Cables cross a robot arm's elbow in the open, from one square tube into the next. At each tube's mouth this part leads them, so that the sawn edge can't cut them.

- Tube: 35 mm square, 2 mm wall, its mouth 52 mm from the hinge axis.
- Two M4 screws already cross the tube parallel to the hinge, 62 mm from the axis and 11.5 mm to each side of the middle. Two more follow at 91 mm.
- Three cables of 5 to 5.5 mm lie side by side along the hinge's direction. They slide lengthwise as the elbow moves.
- The elbow swings 135° to both sides, so the cables leave the tube at steep angles in that plane.
- Rain and dust; no grease.
- The part must come out again when a cable is replaced.
- 20 a year.

Rubbing happens in one plane only, the one in which the elbow swings, so the passage flares in that plane and keeps straight sides in the other.

- The passage is 18 mm wide: three cables take about 16 mm, so they stay side by side and none is bent round another. It is 9 mm high, too low for two to cross.
- Toward the hinge it opens like a trumpet, with a 10 mm radius where it narrows. The rear end flares a little too, for cables that slide back.
- The block is 30.7 mm square for the tube's 31 mm inside, and 18 mm long. Its nose stands 3 mm out of the mouth, so no cable meets the tube's edge.
- Two 4.5 mm holes take the screws that already cross at 62 mm. They hold it, and it needs no fastener of its own.

Sintered PA12 gives the curved passage directly and is smooth enough for the sheaths.

The part in CadQuery (millimetres):

```python
"""Cable guide."""

import cadquery as cq

SOCKET_PLAY = 0.3
ARM_TUBE = 35
ARM_WALL = 2
TUBE_GAP = 52
GUIDE_NOSE, GUIDE_L, GUIDE_WAY = 3, 18, (18, 9)
ELBOW_SCREWS, ELBOW_SCREW_Z = (62, 91), 11.5
CLEAR = {2.5: 2.9, 3: 3.4, 4: 4.5, 5: 5.5, 6: 6.6}

HALF_TUBE = ARM_TUBE / 2


def make_cable_guide():
    """In each tube's mouth at the elbow: the cables slide through it, away from the tubes' edges."""
    half, nose, (w, h) = HALF_TUBE - ARM_WALL - SOCKET_PLAY / 2, TUBE_GAP - GUIDE_NOSE, GUIDE_WAY
    trumpet = [(nose - 1, half - 1), (nose + 5, h / 2), (nose + GUIDE_L - 2, h / 2), (nose + GUIDE_L + 1, h / 2 + 3)]
    corners = [(x, -z) for x, z in trumpet] + trumpet[::-1]
    profile = (
        cq.Sketch()
        .polygon(corners + corners[:1])
        .vertices(cq.selectors.BoxSelector((nose + GUIDE_L - 3, -h, -1), (nose + GUIDE_L - 1, h, 1)))
        .fillet(3)
        .reset()
        .vertices(cq.selectors.BoxSelector((nose + 4, -h, -1), (nose + 6, h, 1)))
        .fillet(10)
        .reset()
    )
    cable_way = cq.Workplane("XZ", origin=(0, w / 2, 0)).placeSketch(profile).extrude(w)
    return (
        cq.Workplane("XY")
        .box(GUIDE_L, 2 * half, 2 * half)
        .translate((nose + GUIDE_L / 2, 0, 0))
        .edges("|Y")
        .fillet(1.5)
        .cut(cable_way)
        .copyWorkplane(cq.Workplane("XZ", origin=(0, -half, 0)))
        .pushPoints([(ELBOW_SCREWS[0], z) for z in (-ELBOW_SCREW_Z, ELBOW_SCREW_Z)])
        .hole(CLEAR[4])
    )


result = make_cable_guide()
```
